- One of two identical sprung handles for one-handed sheep shears. It carries a blade, forms one grip and reopens the shears. 20,000 a year.
- Datum: x = 0 at the front end of the joint between the handles, y = 0 the joint plane, z = 0 the cutting plane. Blade tips at x = -267.
- Other handle: turned half a turn about x, and held against y = 0 by two M4 bolts at x = 14, z = ±7.5.
- Blade: 420 stainless, needs 50 HRC, permanently joined. Outer face at z = 1.8; straight back from (-150, 29.6) to (-109, 34.5). The joint may reach 50 mm forward of the second point and 16 mm below the back.
- Each tip springs out at least 25 mm; closing takes at most 30 N at x = -62.
- The handles press the blades' edges together, with 5 N at the heel (x = -124) and 3.5 N at the tip.
- Full squeeze: 400 N there, with 240 N returned through the blade at x = -111.
- Grip stays 10 mm clear of y = 0; everything within y = 52.
- At most 120 g; wet, greasy wool.

Spring, grip and blade seat can all come from one strip. I choose 420 stainless, 1.5 × 28 mm, because it welds to the blade and hardens with it.

The loop has a 24.5 mm outer radius. With the tighter curve before it and the straight after it, about 103 mm of strip bends. At 21 N it turns 21 × 81 × 103 / (200,000 × 7.9) = 0.11 rad, which moves the tip about 30 mm. The stress is about 200 MPa. The program draws the handle shut; free, it must stand 6.5° further open, or the tips don't spring out.

The grip must stay straight, so the strip is pressed into a channel about 20 mm wide and 10 mm deep, some 45 times as stiff as flat strip. It weighs about 80 g with the rest of the handle.

The front closes into a doubled nose, 41 mm long and 2.3 mm thick, that lies flat on the blade for welding. That fold is too tight to make cold, so it is shut hot. A short sloped blend runs from its end onto the blade.

The 4.1 mm holes fit the bolts closely, to limit swivel, and are stamped with the blank. Free, the handle leaves its tab 2° across the cutting plane, the loop slanting away from the other blade and the nose toward it. The bolts' play takes up about 0.8° of this; the rest twists the loop and presses the edges together. The play varies, so once bolted, the loops are bent by hand to the gauged edge pressure.

CAD program (CadQuery, mm):

```python
"""Handle, drawn as it sits when bolted and shut.

Free, it stands 6.5 degrees further open, and leaves its tab 2 degrees across the cutting plane (the cross-set):
the loop slants toward +z, the nose toward -z.
"""

from math import cos, pi, radians, sin, sqrt
import cadquery as cq

STRIP_T, STRIP_W = 1.5, 28
TAB = 21
TAB_CORNER = 1.5
ROOT_R, ROOT_ANGLE = 16, 65  # the tighter start of the loop
LINK = 2  # a flat between the two bends of the loop
LOOP_R, LOOP_ANGLE = 24.5, 161
RAMP = 17
NECK_R, NECK_ANGLE = 8, 55
GRIP, GRIP_R, GRIP_FLARE = 65, 8, 62  # the channel's length, its round back, the slope of its sides
RUN_OUT, RUN_IN = 1, 10  # the channel fades out over so much of the ramp and of the grip
TAPER, PINCH_R, PINCH_ANGLE = 6, 80, 16  # and closes over so much of the grip and this bend
NOSE, NOSE_TIP_W, NOSE_CORNER = 41, 24, 2  # the strip, folded double, narrows to the nose's end
NOSE_T, SEAM = 2.3, 0.1  # the fold is shut and flattened at forging heat; a line is left where its two leaves meet
TACK, TACK_W, TACK_TOE = 3, 4, 0.5  # the weld that blends the fold's end into the blade's back is drawn on the handle
BLADE_STOCK, FACE_GRIND = 2, 0.2
BLADE_T = BLADE_STOCK - FACE_GRIND
HOLE_D = 4.1  # close, so that the bolts bear on the holes and hold the cross-set without friction
BOLT_AT, BOLT_PITCH = 14, 15
HOLES = [(BOLT_AT, BOLT_PITCH / 2), (BOLT_AT, -BOLT_PITCH / 2)]
MID = STRIP_W / 2  # half the strip's width
UP = cq.Vector(0, 0, 1)


def straight(before, length):
    """A line that carries on from the edge before it."""
    start = before.endPoint()
    return cq.Edge.makeLine(start, start + before.tangentAt(1) * length)


def bend(before, radius, angle):
    """An arc that carries on from the edge before it, to the left if the angle is positive."""
    start, ahead = before.endPoint(), before.tangentAt(1)
    left = UP.cross(ahead)

    def point(turn):
        half = radians(turn) / 2
        return start + (ahead * cos(half) + left * sin(half)) * (2 * radius * abs(sin(half)))

    return cq.Edge.makeThreePointArc(start, point(angle / 2), point(angle))


# the handle's outer face, seen from above
tab = cq.Edge.makeLine(cq.Vector(0, 0, 0), cq.Vector(TAB, 0, 0))
root = bend(tab, ROOT_R, ROOT_ANGLE)
link = straight(root, LINK)
loop = bend(link, LOOP_R, LOOP_ANGLE)
ramp = straight(loop, RAMP - RUN_OUT)
run_out = straight(ramp, RUN_OUT)
neck = bend(run_out, NECK_R, -NECK_ANGLE)
run_in = straight(neck, RUN_IN)
grip = straight(run_in, GRIP - RUN_IN - TAPER)
taper = straight(grip, TAPER)
pinch = bend(taper, PINCH_R, PINCH_ANGLE)
nose = straight(pinch, NOSE)
CROWN = (GRIP_R - STRIP_T / 2) * radians(GRIP_FLARE)
FOLD, LIFT = NOSE_T * pi / 8, BLADE_T + NOSE_T / 2
FLAT, CHANNEL = (CROWN, 0, STRIP_W, 0, STRIP_T), (CROWN, GRIP_FLARE, STRIP_W, 0, STRIP_T)
FOLDED, FOLDED_TIP = (FOLD, 90, STRIP_W, LIFT, NOSE_T / 2), (FOLD, 90, NOSE_TIP_W, LIFT, NOSE_T / 2)
PRESSED = [
    (cq.Wire.assembleEdges([run_out, neck, run_in]), FLAT, CHANNEL, 13, 1),
    (grip, CHANNEL, CHANNEL, 2, 1),
    (cq.Wire.assembleEdges([taper, pinch]), CHANNEL, FOLDED, 19, 1.5),
    (nose, FOLDED, FOLDED_TIP, 2, 1),
]


def stations(path, first, last, count, late):
    """Planes across the path (x across the strip, y out of its back), each with its section, eased from first to last."""
    for i in range(count):
        u = i / (count - 1)
        ease = (1 - cos(pi * u**late)) / 2
        plane = cq.Plane(path.positionAt(u), xDir=UP, normal=path.tangentAt(u))
        yield plane, [a + (b - a) * ease for a, b in zip(first, last)]


def skin(shape, inside=False):
    """A section's three edges on its outer or inner face: side, round back, side."""
    crown, flare, width, lift, wall = shape
    slope, side, depth = radians(flare), width / 2 - crown, wall if inside else 0
    x, y = crown, -depth
    if flare:
        r = max(crown / slope + wall / 2 - depth, SEAM / 2)
        x, y = r * sin(slope), r * (cos(slope) - 1) - depth
    rim_x, rim_y = x + side * cos(slope), y - side * sin(slope)
    left, right = cq.Vector(lift - x, y), cq.Vector(lift + x, y)
    if flare:
        back = cq.Edge.makeThreePointArc(left, cq.Vector(lift, -depth), right)
    else:
        back = cq.Edge.makeLine(left, right)
    return [
        cq.Edge.makeLine(cq.Vector(lift - rim_x, rim_y), left),
        back,
        cq.Edge.makeLine(right, cq.Vector(lift + rim_x, rim_y)),
    ]


def rim(outer, inner, weight=5, steps=12):
    """The strip's edge: trimmed along and across the press stroke, with the corner rounded off."""
    corner = cq.Vector(outer.x, inner.y) * 0.9 + (outer + inner) * 0.05
    params = [(1 - cos(pi * i / steps)) / 2 for i in range(steps + 1)]
    points = [
        (outer * (1 - t) ** 2 + corner * (2 * weight * t * (1 - t)) + inner * t**2)
        * (1 / (1 + 2 * (weight - 1) * t * (1 - t)))
        for t in params
    ]
    tangents = [(corner - outer) * (2 * weight), (inner - corner) * (2 * weight)]
    return cq.Edge.makeSpline(points, tangents=tangents, parameters=params, scale=False)


def strip_outline(shape, shut):
    outer, inner = skin(shape), skin(shape, inside=True)
    inner_start, inner_end = inner[0].startPoint(), inner[2].endPoint()
    hollow = [cq.Edge.makeLine(inner_end, inner_start)] if shut else inner[::-1]
    return cq.Wire.assembleEdges(
        [*outer, rim(outer[2].endPoint(), inner_end), *hollow, rim(outer[0].startPoint(), inner_start)]
    )


# tab and spring loop
handle = (
    cq.Workplane("YZ")
    .center(STRIP_T / 2, 0)
    .rect(STRIP_T, STRIP_W)
    .sweep(cq.Wire.assembleEdges([tab, root, link, loop, ramp]))
    .faces(cq.selectors.NearestToPointSelector((-1, STRIP_T / 2, 0)))
    .edges("|Y")
    .fillet(TAB_CORNER)
)
handle = handle.cut(cq.Workplane("XZ").pushPoints(HOLES).circle(HOLE_D / 2).extrude(-STRIP_T))

for path, *sections in PRESSED:  # neck, grip, pinch and nose
    outlines = [
        strip_outline(shape, shut=path is nose).moved(plane.location) for plane, shape in stations(path, *sections)
    ]
    handle = handle.union(cq.Workplane(obj=cq.Solid.makeLoft(outlines)))

tip, ahead = nose.endPoint(), nose.tangentAt(1)

# the nose's rounded corner
corner_cut = (
    cq.Workplane(cq.Plane(tip, xDir=ahead * -1, normal=UP))
    .center(NOSE_CORNER, skin(FOLDED_TIP)[0].startPoint().y + NOSE_CORNER)
    .moveTo(0, -NOSE_CORNER)
    .threePointArc((-NOSE_CORNER / sqrt(2), -NOSE_CORNER / sqrt(2)), (-NOSE_CORNER, 0))
    .lineTo(-2 * NOSE_CORNER, 0)
    .lineTo(-2 * NOSE_CORNER, -2 * NOSE_CORNER)
    .lineTo(0, -2 * NOSE_CORNER)
    .close()
    .extrude(MID)
)
handle = handle.cut(corner_cut)

# the blend at its end
tack = (
    cq.Workplane(cq.Plane(tip, xDir=ahead, normal=ahead.cross(UP)))
    .workplane(offset=-NOSE_T / 4)
    .polyline([(-TACK, BLADE_T), (TACK, BLADE_T), (TACK, BLADE_T + TACK_TOE), (0, BLADE_T + NOSE_T)])
    .close()
    .extrude(-TACK_W)
)
handle = handle.union(tack)

result = handle
```
